An extinguisher canister hangs under a drone by the head of its fuze. Your part is the threaded mouth that joins the fuze to the canister, 100 a year.

The fuze has an M30 x 1.5 thread, 18 mm long, below a flat shoulder 44 mm across. A 26 mm tube continues down into the canister. The joint must be watertight, with water-based agent inside.

The canister's top is 2 mm thick 5052 aluminium, flat out to a diameter of 100 mm, with a 56.4 mm hole in the middle. The part can go in from inside, before the canister is closed. The fuze's shoulder should sit 20 mm above the canister's top.

The whole load, 600 N, pulls upward on the fuze and jerks in gusts. The canister is painted after it is closed.

Since the load pulls the fuze up and out, I put a flange inside the canister. It is 96 mm across and 4 mm thick and bears on the flat top from below, so the weight presses it against the shell. The weld seals the joint and need not carry the load alone.

6061 welds well to the 5052 shell. The part is wholly round, so it is turned and tapped in the lathe.

A 56 mm collar passes the 56.4 mm hole and stands 20 mm high, as the fuze asks. A recess in its top, 36.2 mm across and 2 mm deep, holds an O-ring of 2.5 mm cord under the shoulder. The cord is squeezed by a fifth, and the metal faces meet, so it can't be crushed.

That leaves 16 mm of the fuze's thread engaged, ample for 600 N. Thread and seal face are masked when the canister is painted.

The model, in build123d:

```python
"""Neck. Tapped M30 x 1.5 for the fuze; the canister hangs on its flange, inside the shell."""

from build123d import *

LEAD = 0.5  # lead-in chamfers
CAN_T = 2
NECK_D = 56
NECK_H = 20
NECK_THREAD = 30
NECK_FLANGE = (96, 4)
NECK_GLAND = (36.2, 2)
NECK_FOOT, GLAND_Z = -CAN_T - NECK_FLANGE[1], NECK_H - NECK_GLAND[1]
NECK_SHAPE = [(NECK_FLANGE[0] - 1, NECK_FOOT), (NECK_FLANGE[0], NECK_FOOT + LEAD), (NECK_FLANGE[0], -CAN_T), (NECK_D, -CAN_T), (NECK_D, NECK_H - 2), (NECK_D - 4, NECK_H)]
NECK_MOUTH = [(NECK_GLAND[0], NECK_H), (NECK_GLAND[0], GLAND_Z), (NECK_THREAD, GLAND_Z)]
profile = [(NECK_THREAD, NECK_FOOT), *NECK_SHAPE, *NECK_MOUTH]

with BuildPart() as part:
    with BuildSketch(Plane.XZ):
        Polygon(*[(d / 2, z) for d, z in profile], align=None)
    revolve(axis=Axis.Z)

result = part.part
```
